Between each wheel bearing of a mower and its aluminium housing goes a bush that keeps the two apart electrically, as some of the axles carry 29.4 V while charging. The bearing is 28 mm outside and 7 mm wide; the housing bore is 34 mm, with a flat face round its mouth. Measured from that face into the bore, the bearing's inner side must lie 5 mm deep, and the bore is free to 6.3 mm depth. Outside the face there is room for a flange up to 38 mm across and 2 mm high. The worst radial load is 340 N. Axle and bearings must lift out by hand for service, yet run without noticeable play. The place is sealed but may be damp. Eight go into each mower, so 32,000 a year.

This is an insulating sleeve with a 3 mm wall whose accuracy decides how true the wheel runs. Acetal insulates, takes up little water and cuts cleanly. I turn it from rod in one chucking, because moulding would not hold the wall closely enough between a bearing and a metal bore.

The outside is 33.96 mm for the 34 mm bore, and the seat is 28.02 mm for the 28 mm bearing. Both are push fits, so everything comes apart by hand. A flange 1.8 mm thick rests on the housing's face and sets the depth. At the inner end a lip 1.1 mm thick stops the bearing and keeps its ring off the metal.

The bearing stands 0.2 mm proud of the flange. The load is no problem: 340 N over 28 x 6.3 mm of seat is about 2 MPa.

CAD program (OpenSCAD, mm):

```openscad
// Insulating bush.
// Carries a bearing, and keeps its axle off the aluminium housing. The housing's face lies at z = 11, and the bore runs down from it.

$fn = 96;

BUSH_D = 34;
BUSH_BOSS_H = 11;
BEARING_D = 28;
BEARING_W = 7;
INNER_BEARING = 6;

// push fits, so that an axle lifts out by hand with its bearings
BUSH_SEAT_R = (BEARING_D + 0.02) / 2;
BUSH_R = (BUSH_D - 0.04) / 2;

BUSH_FOOT = INNER_BEARING - 1.1;
BUSH_TOP = INNER_BEARING + BEARING_W - 0.2;
BUSH_LIP = 1.8;

BUSH_OUTSIDE = [
    [BUSH_R + BUSH_LIP, BUSH_TOP],
    [BUSH_R + BUSH_LIP, BUSH_BOSS_H],
    [BUSH_R, BUSH_BOSS_H],
    [BUSH_R, BUSH_FOOT + 0.6],
    [BUSH_R - 0.4, BUSH_FOOT]
];
BUSH_INSIDE = [
    [BUSH_SEAT_R + 0.4, BUSH_TOP],
    [BUSH_SEAT_R, BUSH_TOP - 0.5],
    [BUSH_SEAT_R, INNER_BEARING],
    [BUSH_SEAT_R - BUSH_LIP, INNER_BEARING],
    [BUSH_SEAT_R - BUSH_LIP, BUSH_FOOT]
];

function reversed(points) = [for (i = [len(points) - 1 : -1 : 0]) points[i]];

module insulating_bush() {
    rotate_extrude()
        polygon(concat(BUSH_INSIDE, reversed(BUSH_OUTSIDE)));
}

insulating_bush();
```
